Links the handle in front of a cabinet door to the switch mechanism behind it, for sheet of 1 to 3 mm. 20,000 a year. Distances run rearward from the floor of the handle's socket.

- Handle: square socket, 8.1 mm, gripping over the first 11 mm. An M4 screw enters the shaft's end by 9 mm. A 4.5 x 1 mm O-ring seals against that end.
- Driver: square socket, 8.1 mm, in which the shaft slides. It begins at 36.3 mm with 1 mm sheet and at 38.3 mm with 3 mm.
- Both sockets have the same corner cut off by 1.8 mm, so that the handle always points true.
- Rotor floor: no nearer than 53 mm; not to be touched.
- Front frame: an 11.6 mm hole. A bought 3 x 16 mm spring pin across the shaft must catch behind its face at 31.5 mm if the handle is pulled with 200 N.
- Torque: 15 Nm at worst.
- Dry side of the door seal, in cabinet air.

Both sockets are square, so the shaft is sawn from drawn 8 mm square bar and needs little machining. C45 is tempered for strength and zinc plated against rust.

- **Length.** At 51 mm it keeps 12.7 mm in the driver with 3 mm sheet, and stays 2 mm clear of the rotor's floor with 1 mm sheet.
- **Bevel.** One corner is cut by 1.8 mm over the whole length. A plain square would let the handle go on in four positions, three of them pointing wrong.
- **Cross hole.** It is 3 mm across and 17.65 mm from the rear end, which leaves the pin 0.35 mm of play behind the frame. This is the weakest section: two legs of 2.5 x 8 mm share the torque at 5.5 mm spacing, so 15 / 0.0055 = 2,700 N shears each at about 140 MPa on average.
- **Front end.** The M4 thread is 11 mm deep, which takes the screw's 9 mm. The face is ground, because the O-ring seals on it.

The model, in build123d:

```python
"""Shaft. Slides in the driver's socket to suit doors of up to 3 mm.

z = 0 is its rear end and z runs forward; the front end, at z = 51, lies on the floor of the handle's socket.
"""

from build123d import *

HOUSING_DEPTH = 52
SHAFT, SHAFT_R, SHAFT_KEY, SHAFT_L, SHAFT_TAPPED, SHAFT_DRILLED = 8, 0.5, 1.8, 51, 11, 14
CROSS_PIN_D = 3
COVER_T = 3
GASKET_FITTED = 1.7
FRAME_Z = HOUSING_DEPTH + COVER_T + GASKET_FITTED
LEGEND_T = 2
LEGEND_SEAT = 5.8
FACE = FRAME_Z + LEGEND_SEAT + LEGEND_T
THRUST = 1.8
CROSS_PIN_Z = FRAME_Z + THRUST - 0.35 - CROSS_PIN_D / 2
SOCKET_END = 25.5
SHAFT_Z = FACE + SOCKET_END - SHAFT_L


def keyed_square(size):
    """Section of the shaft and its sockets: one corner is bevelled, so the handle fits in one position only."""
    half = size / 2
    return [(-half, -half), (half, -half), (half, half - SHAFT_KEY), (half - SHAFT_KEY, half), (-half, half)]


def keyed_section(size):
    """The same with the drawn bar's round corners."""
    RectangleRounded(size, size, SHAFT_R)
    Polygon(*keyed_square(size), align=None, mode=Mode.INTERSECT)


with BuildPart() as shaft:
    with BuildSketch():
        keyed_section(SHAFT)
    extrude(amount=SHAFT_L)
    with Locations((0, 0, SHAFT_L)):
        Hole(2, SHAFT_TAPPED)
        Hole(1.65, SHAFT_DRILLED)
    with Locations(Plane.XZ * Pos(0, CROSS_PIN_Z - SHAFT_Z)):
        Hole(CROSS_PIN_D / 2)

result = shaft.part
```
